A steering servo's second reduction wheel has to turn round a fixed tower, 6.2 mm across, that rises 2.7 mm above the wheel's lower face, which is the datum. A steel pinion of 12 teeth, module 0.3 (20°, shift +0.4), drives it at 8.4 mm centres with full teeth from −0.4 to 1.2 mm; it must carry 0.15 N m at up to 1,600 rpm into a hardened 10-tooth pinion of module 0.4 (shift +0.4) on its own axis, whose teeth are turned down to 4.2 mm from 2.8 to 4.5 mm up. Another wheel sweeps overhead at 4.9 mm, and a pinion of 3.2 mm radius stands 8.4 mm away from 1.6 mm up; 10,000 are wanted yearly.

The tower forces a hat shape: teeth at the brim, a sleeve up past the tower, and a crown that grips the pinion.

- The brim has 44 teeth, as (12+44)×0.3/2 = 8.4, on a 1.2 mm face.
- The sleeve's 6.8 mm bore clears the tower by 0.3 a side. Its 8.8 mm outside leaves a 1.0 mm wall and stands 0.8 clear of the neighbouring pinion.
- The crown is 1.7 mm thick and ends 0.4 below the wheel overhead.

The tooth force is only 0.15/0.0066 = 23 N, so aluminium 7075-T6 will do and keeps a fast wheel light. It is turned, broached and hobbed, then hard anodised against wear. The teeth are cut thinner to leave room for the coating.

The crown's hole has ten tooth-shaped grooves, 0.03 tight. The hardened pinion presses into them, and its teeth then bear on the aluminium at about 12 MPa. The hole is masked, so no brittle coating lies in the joint.

The model, in CadQuery:

```python
"""Second wheel."""

import math
import cadquery as cq

LEAD_IN = 0.3
DECK_TOP = 14.2
MESH_2 = (0.3, 12, 44)
MESH_3 = (0.4, 10, 32)
PRESSURE_ANGLE, SHIFT, BACKLASH = 20, 0.4, 0.02
COATED_BACKLASH = 0.06  # of the aluminium wheels as hobbed; anodising fills 0.025
THRUST_GAP = 0.05
FACE_GAP, OUTPUT_GAP = 0.4, 0.3  # over wheels 1 and 2 and the hat; over the output wheel, which cannot rise
WHEEL_1_FACE = 0.8
WHEEL_2_FACE = 1.2
OUTPUT_FACE = 3.0
STUB_2_D = 4.2
STAR_2_HOLE = 3.4
STAR_GRIP = 0.03  # in the aluminium wheels, which yield to the hardened teeth
HAT_D, HAT_BORE, HAT_CROWN = 8.8, 6.8, 1.7
FLANGE_THICK = 0.3
GEAR_1_Z = DECK_TOP + FLANGE_THICK + THRUST_GAP
WHEEL_2_Z = GEAR_1_Z + WHEEL_1_FACE + FACE_GAP
PINION_3_Z = WHEEL_2_Z + WHEEL_2_FACE + FACE_GAP
WHEEL_3_Z = PINION_3_Z + OUTPUT_FACE + OUTPUT_GAP
PINION_2_Z = WHEEL_3_Z - FACE_GAP - HAT_CROWN
HAT_DEPTH = PINION_2_Z - WHEEL_2_Z


def polar(radius, angle):
    return radius * math.cos(angle), radius * math.sin(angle)


def pinion_of(mesh):
    """Module, teeth and profile shift."""
    return mesh[0], mesh[1], SHIFT


def wheel_of(mesh):
    return mesh[0], mesh[2], -SHIFT


def tip_d(module, teeth, shift):
    return module * (teeth + 2 + 2 * shift)


def root_d(module, teeth, shift):
    return module * (teeth - 2.5 + 2 * shift)


def half_tooth(r, module, teeth, shift, thinning=BACKLASH):
    """Half the angle that an involute tooth fills at radius r."""
    alpha = math.radians(PRESSURE_ANGLE)
    here = math.acos(min(1, module * teeth / 2 * math.cos(alpha) / r))
    thick = module * (math.pi / 2 + 2 * shift * math.tan(alpha)) - thinning
    return thick / (module * teeth) + math.tan(alpha) - alpha - math.tan(here) + here


def toothed(module, teeth, shift, thinning=BACKLASH):
    """Outline of a spur gear with round roots and a tooth on +X."""
    tip, root = tip_d(module, teeth, shift) / 2, root_d(module, teeth, shift) / 2
    radii = [tip - module * k / 2 for k in (4, 3, 2, 1, 0)]
    halves = [half_tooth(r, module, teeth, shift, thinning) for r in radii]
    pitch = 2 * math.pi / teeth
    gear = cq.Workplane("XY").moveTo(*polar(radii[0], -halves[0]))
    for k in range(teeth):
        rising = [polar(r, k * pitch - h) for r, h in zip(radii, halves)]
        falling = [polar(r, k * pitch + h) for r, h in zip(radii, halves)]
        gear = (
            gear.spline(rising[1:], includeCurrent=True)
            .threePointArc(polar(tip, k * pitch), falling[-1])
            .spline(falling[-2::-1], includeCurrent=True)
            .threePointArc(polar(root, (k + 0.5) * pitch), polar(radii[0], (k + 1) * pitch - halves[0]))
        )
    return gear.close()


def star(pinion, stub_d):
    """Each tooth of the hole that grips a pinion's turned-down teeth, as seven points."""
    root, tip = root_d(*pinion) / 2, (stub_d - STAR_GRIP) / 2
    flank = [(r, half_tooth(r, *pinion, thinning=BACKLASH + STAR_GRIP / 2)) for r in (root, (root + tip) / 2, tip)]
    tooth = [(r, -h) for r, h in flank] + [(tip, 0)] + flank[::-1]
    return [[polar(r, 2 * math.pi * k / pinion[1] + h) for r, h in tooth] for k in range(pinion[1])]


def star_hole(pinion, stub_d):
    teeth = star(pinion, stub_d)
    hole = cq.Workplane("XY").moveTo(*teeth[0][2])
    for tooth, following in zip(teeth, teeth[1:] + teeth[:1]):
        hole = hole.threePointArc(tooth[3], tooth[4])
        for point in tooth[5:] + following[:3]:
            hole = hole.lineTo(*point)
    return hole.close()


hat = cq.Workplane("XY").circle(HAT_D / 2).extrude(HAT_DEPTH + HAT_CROWN).faces(">Z").edges().chamfer(LEAD_IN)

wheel = (
    hat.union(toothed(*wheel_of(MESH_2), COATED_BACKLASH).extrude(WHEEL_2_FACE))
    .cut(cq.Workplane("XY").circle(HAT_BORE / 2).extrude(HAT_DEPTH))
    # lead-in of the bore
    .faces("<Z")
    .edges(cq.selectors.NearestToPointSelector((0, 0, 0)))
    .chamfer(LEAD_IN)
    .cut(star_hole(pinion_of(MESH_3), STUB_2_D).extrude(HAT_CROWN).translate((0, 0, HAT_DEPTH)))
    .cut(cq.Workplane("XY").circle(STAR_2_HOLE / 2).extrude(HAT_DEPTH + HAT_CROWN))
)

result = wheel
```
